- Carries 150 A continuously from a battery module's terminal to the electronics above and behind it.
- Datum: the axis of the terminal's M8 stud, and the upright face on which the bar seats, facing forward.
- Other end: an M8 fastening on a parallel face, also seated from the front, 108.3 further back, 92.4 higher and 30.5 to the right, seen from the front.
- The stud's height varies by 2 either way with the stack of cells.
- Between the two ends stands earthed steel. Its top edge is 12 above the stud, and the bar must pass over it with at least 3 clear.
- Ends are bare for 14 from each bolt. An insulating sleeve covers the rest.
- Warm, still air inside a closed cabinet.
- Needed: 4,000 a year.

The two seats are parallel but offset in three directions. Two bends make the depth and the height, and the sideways 30.5 is cut into the blank as a jog in the level run. That avoids a third bend or a twist. Laser and brake suit 4,000 a year.

Copper ETP of 25 x 3.04 gives 76 mm², so 2.0 A/mm². From bolt to bolt it is about 230 long: 0.0175 x 0.23/76 makes 53 µΩ, and 150² x 53 µΩ is 1.2 W. The jog keeps the full 25 of width, with its corners rounded.

The level run lies 24.4 above the stud, so it clears the earthed edge by 12 even before it is sleeved. Bends have 3.5 inside radius.

The lower hole is an upright slot, 13 x 9, which takes the stud's 2 mm either way. The upper hole is a plain 9. The bar is tumbled to take off burrs that could cut the sleeve, then tinned for its bolted joints.

The model, in OpenSCAD:

```openscad
// Riser. From a module's post back and up to the fuse or to B-.
// x runs back from the cabinet's middle, and z up from the floor; -y is to the right, seen from the front.
// The stud's axis lies at y = 0 and z = 740.6, and the face on which the bar seats at x = -113.28.

$fn = 96;

MEDIUM = 2.28;
THICK = 3.04;
BEND = 3.5;  // inner radius of a bend in THICK sheet
CLEAR = 9;  // for M8
STIFFENER_TOP = 105;
RAIL_X = 120;
CELL_T = 71.7;
CELL_H = 204.5;
POLE_PITCH = 123;
CELLS = 8;  // in each of two modules
SEPARATOR_T = 0.5;
PAD_FITTED = 1.5;
BACK_LINER_T = 1;
CELL_PITCH = CELL_T + SEPARATOR_T + PAD_FITTED;
MODULE_Y = 120;
END_FLANGE = 27;
CELL_BASE_X = RAIL_X - BACK_LINER_T;
CELL_TOP_X = CELL_BASE_X - CELL_H;
STACK_Z = STIFFENER_TOP + END_FLANGE;
CELL_Z = [for (k = [0 : CELLS - 1]) STACK_Z + SEPARATOR_T + CELL_T / 2 + k * CELL_PITCH];
STACK_TOP = CELL_Z[CELLS - 1] + CELL_T / 2 + SEPARATOR_T;
STACK_PLAY = 2;  // by so much a clamped stack may be taller or shorter
RETAINER_X = CELL_TOP_X - 3;
POST_Y = MODULE_Y - POLE_PITCH / 2;
POST_Z = STACK_TOP + 20;
BAR_W = 25;
JOG_R = [10, 5];
POST_H = 22.5;
FUSE_PITCH = 61;
RISER_X = RETAINER_X - POST_H - MEDIUM;
RISER_Z = 765;
PLUS_Z = 862;
MINUS_Z = 804;
BAR_Z = (PLUS_Z + MINUS_Z) / 2;
PAD_X = -5;  // where the bars bolt to the fuse and the BMS
PAD_Y = 150;
PLATE_H = 150;
RISER_JOG = PAD_Y - FUSE_PITCH - POST_Y;

function unit(v) = v / norm(v);
function xy(p) = [p[0], p[1]];

// Arc of radius r in the square corner p, between its neighbours a and b.
function arc(a, p, b, r) =
    let (u = unit(a - p), v = unit(b - p), steps = $fn / 4)
    [for (i = [0 : steps])
        let (t = 90 * i / steps)
        p + r * (u + v) - r * (v * cos(t) + u * sin(t))];

// A polygon with square corners; a third number rounds that corner.
module outline(points) {
    n = len(points);
    polygon([
        for (i = [0 : n - 1])
            let (p = points[i])
            each len(p) == 3
                ? arc(xy(points[(i + n - 1) % n]), xy(p), xy(points[(i + 1) % n]), p[2])
                : [p]
    ]);
}

// Section of the bent sheet, in x and z.
module side(overhang) {
    outline([
        [RISER_X, POST_Z - overhang],
        [RISER_X, RISER_Z, BEND],
        [PAD_X, RISER_Z, BEND + THICK],
        [PAD_X, BAR_Z + overhang],
        [PAD_X - THICK, BAR_Z + overhang],
        [PAD_X - THICK, RISER_Z + THICK, BEND],
        [RISER_X - THICK, RISER_Z + THICK, BEND + THICK],
        [RISER_X - THICK, POST_Z - overhang]
    ]);
}

// The bar from above, with its jog.
module plan() {
    half = BAR_W / 2;
    jog_x = (RISER_X + PAD_X) / 2;
    start = RISER_X - BAR_W;
    end = PAD_X + BAR_W;
    outer = JOG_R[0];
    inner = JOG_R[1];
    outline([
        [start, half],
        [jog_x + half, half, outer],
        [jog_x + half, half - RISER_JOG, inner],
        [end, half - RISER_JOG],
        [end, -half - RISER_JOG],
        [jog_x - half, -half - RISER_JOG, outer],
        [jog_x - half, -half, inner],
        [start, -half]
    ]);
}

// A Z with a sideways jog in its level part. It ends by overhang beyond its two bolts.
module riser_bar(overhang) {
    eps = 1;
    intersection() {
        translate([0, BAR_W / 2 + eps, 0])
            rotate([90, 0, 0])
                linear_extrude(BAR_W + RISER_JOG + 2 * eps)
                    side(overhang);
        translate([0, 0, RISER_Z - PLATE_H])
            linear_extrude(2 * PLATE_H)
                plan();
    }
}

// Cuts along x to both sides of the point; play lengthens the hole up and down.
module bolt_hole(point, d, play = 0, reach = 5) {
    translate(point)
        rotate([90, 0, 90])
            linear_extrude(2 * reach, center = true)
                hull()
                    for (y = [-play, play])
                        translate([0, y])
                            circle(d = d);
}

difference() {
    riser_bar(BAR_W / 2);
    bolt_hole([RISER_X, 0, POST_Z], CLEAR, STACK_PLAY);
    bolt_hole([PAD_X, -RISER_JOG, BAR_Z], CLEAR);
}
```
